- Closes the front of a servo motor, carries its front bearing and bolts to the machine. Mounting face is z = 0, rear positive.
- Machine: 80 mm square face, pilot 70 h7 and 3 mm high, four M5 bolts on a 90 mm circle, on the diagonals.
- Frame from z = 9.5: 76 mm bore, 5 mm deep, sealed by a 73 x 1.5 O-ring. M4 screws at (-22, 35.5) and its quarter turns. Their heads, 7 mm wide and 4 mm high, stay below the mounting face.
- Bearing 42 x 12 from z = 4. A plate clamps it from behind, with M3 screws on a 52 mm circle at 90°, 210° and 330°.
- A circlip on the 20 mm shaft sweeps 27 mm from z = 2.8 to 4.
- Front recess for a 20 x 30 x 4 oil seal.
- Loads: 648 N across and 237 N along the bearing, 7.1 N m.
- 50,000 a year.

The shape is deep and ribbed and needed 50,000 times a year, so it is die cast in A380. The fits are then turned from both sides.

- **Bearing:** its boss ends at z = 15.85, so the ring stands 0.15 mm proud and the plate clamps the ring, not the boss.
- **Circlip:** a 36 mm relief starts at z = 2, which leaves 0.8 mm ahead of the clip. A 1 mm lip separates it from the seal's recess.
- **Spigot:** 75.97 mm in the 76 mm bore. Its 73.7 mm groove squeezes the O-ring by 23 %.
- **Screw heads:** their pockets are 4.5 mm deep and 8 mm wide. The screws lie 4.5 mm from the edge, so a closed pocket would leave a 0.5 mm wall. The pockets are therefore open to the edge.
- **Walls:** the room round the bearing is cored to a 4 mm web with six ribs, 2.4 mm thick at the root. Three of them run into the M3 bosses.

CAD program (CadQuery, mm):

```python
"""Front flange."""

import math
import cadquery as cq

SIDE = 80
HALF = SIDE / 2
FLANGE_CHAMFER, FLANGE_CORNER_R = 2.8, 2.5
FLUTE_WALL, FLUTE_R, LIP_R = 26, 8, 4  # the four flutes make room for the mounting bolts
LOBE_ALONG, LOBE_OUT = 22, 35.5  # the screw ports in the lobes beside each flute
CAST_DRAFT = 1
CORE_DRAFT = 3
STOCK = 0.5  # on the machined faces of the die castings
LEAD_IN, EDGE_BREAK = 0.4, 0.3
THREAD_RUN_OUT = 2  # drilled beyond a blind thread
PILOT_D, PILOT_H = 69.99, 3  # 70 h7
BOLT_CIRCLE, BOLT_HOLE_D = 90, 6
PLATE_T, FLANGE_T = 8, 9.5
POCKET_W, POCKET_DEPTH, TIE_HOLE_D = 8, 4.5, 4.5
SEAL_SEAT_D, SEAL_SEAT_Z, SEAL_CHAMFER = 30, 1, 1  # takes a 20 x 30 x 4 oil seal, which this version lacks
LIP_BORE_D, LIP_Z, RELIEF_D = 21.5, 2, 36  # the circlip turns in the relief behind the lip
SPIGOT_D, SPIGOT_BORE_D, SPIGOT_L = 75.97, 70, 4
GROOVE_D = 73.7
GROOVE_W = 2.1
GROOVE_FROM = 0.6
FRONT_BOSS_D, WEB_Z, RIB_T, LOBE_CORE_D, LOBE_CORE_Z = 48, 1, 2.5, 4.6, 2
RETAINER_CIRCLE = 52
RETAINER_ANGLES, RETAINER_BOSS_D, RETAINER_THREAD_L = (90, 210, 330), 7, 8
FRONT_BEARING, FRONT_BEARING_Z = (20, 42, 12), 4  # 6004, locates the rotor
RETAINER_Z = FRONT_BEARING_Z + FRONT_BEARING[2]
RETAINER_NIP = 0.15  # the outer ring stands proud of its boss, so the retainer clamps even the narrowest bearing
FRONT_BOSS_Z = RETAINER_Z - RETAINER_NIP
BORE_D = 76


def polar(radius, angle):
    return radius * math.cos(math.radians(angle)), radius * math.sin(math.radians(angle))


def turned(point, angle):
    """A point or a corner (x, y, radius), turned about the axis."""
    c, s = polar(1, angle)
    return (point[0] * c - point[1] * s, point[0] * s + point[1] * c, *point[2:])


def all_round(side):
    """Four sides, given as the top one, joined anticlockwise."""
    return [turned(point, 90 * k) for k in range(4) for point in side]


def slope(angle, length=1):
    return length * math.tan(math.radians(angle))


def inset(corners, by):
    """The corners (x, y, radius) of an anticlockwise outline, moved inward."""
    moved = []
    for before, (x, y, radius), after in zip(corners[-1:] + corners, corners, corners[1:] + corners[:1]):
        a = cq.Vector(x - before[0], y - before[1]).normalized()
        b = cq.Vector(after[0] - x, after[1] - y).normalized()
        shift = cq.Vector(-a.y - b.y, a.x + b.x) * (by / (1 + a.dot(b)))
        moved.append((x + shift.x, y + shift.y, radius and max(radius - math.copysign(1, a.cross(b).z) * by, 0.3)))
    return moved


def outline(corners, z):
    """A wire at height z through corners (x, y, radius): straight runs and tangent arcs."""
    bends = []
    for before, (x, y, radius), after in zip(corners[-1:] + corners, corners, corners[1:] + corners[:1]):
        corner = cq.Vector(x, y, z)
        if not radius:
            bends.append((corner,))
            continue
        a = (cq.Vector(before[0], before[1], z) - corner).normalized()
        b = (cq.Vector(after[0], after[1], z) - corner).normalized()
        half = a.getAngle(b) / 2
        run, bulge = radius / math.tan(half), radius / math.sin(half) - radius
        bends.append((corner + a * run, corner + (a + b).normalized() * bulge, corner + b * run))
    edges = []
    for bend, following in zip(bends, bends[1:] + bends[:1]):
        if len(bend) == 3:
            edges.append(cq.Edge.makeThreePointArc(*bend))
        edges.append(cq.Edge.makeLine(bend[-1], following[0]))
    return cq.Wire.assembleEdges(edges)


def box_corners(x0, x1, y0, y1, radius=0):
    return [(x1, y0, radius), (x1, y1, radius), (x0, y1, radius), (x0, y0, radius)]


def drafted(corners, start, end, draft, datum=None):
    """A prism from start to end that narrows by draft on its way; the corners hold at datum, or else at start."""
    lean = slope(draft) * math.copysign(1, end - start)
    datum = start if datum is None else datum
    wires = [outline(inset(corners, (z - datum) * lean), z) for z in (start, end)]
    return cq.Workplane(obj=cq.Solid.makeLoft(wires, True))


def round_body(*profile):
    """A body of revolution through the points (diameter, z)."""
    return (
        cq.Workplane("XZ")
        .polyline([(d / 2, z) for d, z in profile])
        .close()
        .revolve(360, (0, 0, 0), (0, 1, 0))
    )


def pin(d, start, end, draft=0):
    """A round pin from start to end that narrows by draft on its way."""
    return round_body((0, start), (d, start), (d - 2 * slope(draft, abs(end - start)), end), (0, end))


def at(places, body):
    """A copy of the body at each place."""
    return cq.Workplane("XY").pushPoints(places).eachpoint(lambda loc: body.val().moved(loc))


FLANGE_CORNERS = all_round([(way * (HALF - FLANGE_CHAMFER), HALF, FLANGE_CORNER_R) for way in (1, -1)])
FRAME_CORNERS = all_round([(FLUTE_WALL, HALF, LIP_R), (-FLUTE_WALL, HALF, LIP_R), (-FLUTE_WALL, FLUTE_WALL, FLUTE_R)])
TIE_PLACES = all_round([(-LOBE_ALONG, LOBE_OUT)])
EAR_PLACES = all_round([(LOBE_ALONG, LOBE_OUT)])
BOLT_PLACES = all_round([polar(BOLT_CIRCLE / 2, 45)])
RETAINER_PLACES = [polar(RETAINER_CIRCLE / 2, a) for a in RETAINER_ANGLES]


def spigot_profile(face, way, length=SPIGOT_L):
    """The spigot of an end shield with its O-ring groove, from the joint face to its tip."""
    steps = [(SPIGOT_D, 0), (SPIGOT_D, GROOVE_FROM), (GROOVE_D, GROOVE_FROM), (GROOVE_D, GROOVE_FROM + GROOVE_W), (SPIGOT_D, GROOVE_FROM + GROOVE_W),
             (SPIGOT_D, length - LEAD_IN), (SPIGOT_D - 2 * LEAD_IN, length)]
    return [(d, face + way * z) for d, z in steps]


def ribbed(room, bosses, rib_angles, floor, top):
    """A cored room less its bosses and its radial ribs, which stand on the floor."""
    rib = drafted(box_corners(15, BORE_D / 2, -RIB_T / 2, RIB_T / 2), floor, top, CORE_DRAFT)
    for angle in rib_angles:
        room = room.cut(rib.rotate((0, 0, 0), (0, 0, 1), angle))
    return room.cut(bosses)


def flange_casting():
    """The front flange as it leaves the die, which parts at the back of its plate."""
    tip, top, nose = FLANGE_T + SPIGOT_L + STOCK, FRONT_BOSS_Z + STOCK, -PILOT_H - STOCK
    seat, bore = SEAL_SEAT_D - 2 * STOCK, FRONT_BEARING[1] - 2 * STOCK
    room = round_body((FRONT_BOSS_D + 3, WEB_Z), (SPIGOT_BORE_D - 3.4, WEB_Z), (SPIGOT_BORE_D - 1.4, WEB_Z + 1), (SPIGOT_BORE_D, tip), (SPIGOT_BORE_D, top + 1),
                      (FRONT_BOSS_D, top + 1), (FRONT_BOSS_D, top), (FRONT_BOSS_D + 1, WEB_Z + 1))
    bosses = at(RETAINER_PLACES, pin(RETAINER_BOSS_D + 1, 0, top + 2, 2))
    casting = (
        drafted(FLANGE_CORNERS, PLATE_T, -STOCK, CAST_DRAFT)
        .union(drafted(inset(FRAME_CORNERS, 0.02), PLATE_T, FLANGE_T + STOCK, CAST_DRAFT))
        .union(pin(PILOT_D + 3 * STOCK, 0, nose, CORE_DRAFT))
        .union(pin(SPIGOT_D + 3 * STOCK, FLANGE_T, tip, CORE_DRAFT))
        .union(pin(FRONT_BOSS_D + 14, FLANGE_T, top))
        .cut(ribbed(room, bosses, range(30, 360, 60), 0, FLANGE_T))
    )
    # oil seal seat, shaft hole and bearing pocket
    casting = casting.cut(
        round_body((0, nose), (seat, nose), (seat - 0.6, SEAL_SEAT_Z - STOCK), (LIP_BORE_D - 2 * STOCK - 0.4, SEAL_SEAT_Z - STOCK), (LIP_BORE_D - 2 * STOCK, LIP_Z + STOCK),
                   (RELIEF_D - 2 * STOCK - 0.2, LIP_Z + STOCK), (RELIEF_D - 2 * STOCK, FRONT_BEARING_Z + STOCK), (bore - 0.8, FRONT_BEARING_Z + STOCK), (bore, top), (0, top))
    )
    # pockets for the screw heads, open to the edge
    pocket = drafted([(-LOBE_ALONG + POCKET_W / 2, LOBE_OUT - POCKET_W / 2, POCKET_W / 2 - 0.05), (-LOBE_ALONG + POCKET_W / 2, HALF + 1, 0),
                      (-LOBE_ALONG - POCKET_W / 2, HALF + 1, 0), (-LOBE_ALONG - POCKET_W / 2, LOBE_OUT - POCKET_W / 2, POCKET_W / 2 - 0.05)], -STOCK, POCKET_DEPTH, CORE_DRAFT, POCKET_DEPTH)
    for angle in range(0, 360, 90):
        casting = casting.cut(pocket.rotate((0, 0, 0), (0, 0, 1), angle))
    casting = casting.cut(at(BOLT_PLACES, pin(BOLT_HOLE_D - 0.5, -STOCK, PLATE_T, CORE_DRAFT)))
    # cored lobes keep the wall even
    return casting.cut(at(EAR_PLACES, pin(LOBE_CORE_D, FLANGE_T + STOCK, LOBE_CORE_Z, CORE_DRAFT)))


FLANGE_FRONT = [(PILOT_D - 2 * LEAD_IN, -PILOT_H), (PILOT_D, LEAD_IN - PILOT_H), (PILOT_D, 0)]
FLANGE_SEAT = [(SEAL_SEAT_D + 2 * SEAL_CHAMFER, -PILOT_H), (SEAL_SEAT_D, SEAL_CHAMFER - PILOT_H), (SEAL_SEAT_D, SEAL_SEAT_Z), (LIP_BORE_D, SEAL_SEAT_Z)]
FLANGE_BORE = [(FRONT_BEARING[1] + 2 * LEAD_IN, FRONT_BOSS_Z), (FRONT_BEARING[1], FRONT_BOSS_Z - LEAD_IN), (FRONT_BEARING[1], FRONT_BEARING_Z),
               (RELIEF_D, FRONT_BEARING_Z), (RELIEF_D, LIP_Z), (LIP_BORE_D, LIP_Z)]
SWING_D = 120  # clears the flange's corners


def tapped(d, core, mouth, depth):
    """A blind tapped hole with its run-out and the drill's point; a negative depth runs toward -z."""
    way = math.copysign(1, depth)
    floor = mouth + depth + way * THREAD_RUN_OUT
    return round_body((0, mouth), (d, mouth), (d, mouth + depth), (core, mouth + depth), (core, floor), (0, floor + way * slope(20, core / 2)))


tip = FLANGE_T + SPIGOT_L
flange = (
    flange_casting()
    .intersect(
        round_body(*FLANGE_FRONT, (SWING_D, 0), (SWING_D, FLANGE_T), *spigot_profile(FLANGE_T, 1), (SPIGOT_BORE_D - 4, tip), (SPIGOT_BORE_D - 4, FRONT_BOSS_Z),
                   *FLANGE_BORE, *FLANGE_SEAT[::-1])
    )
    .cut(at(BOLT_PLACES, pin(BOLT_HOLE_D, -1, tip)))
    .cut(at(TIE_PLACES, pin(TIE_HOLE_D, -1, tip)))
    .cut(at(RETAINER_PLACES, tapped(3, 2.5, FRONT_BOSS_Z, -RETAINER_THREAD_L)))
)
# the rim of the mounting face, its pockets and the mouths of the mounting holes
flange = (
    flange.edges()
    .filter(lambda e: abs(e.Center().z) < 1e-4 and math.hypot(e.Center().x, e.Center().y) > PILOT_D / 2 + LEAD_IN)
    .chamfer(EDGE_BREAK)
)

result = flange
```
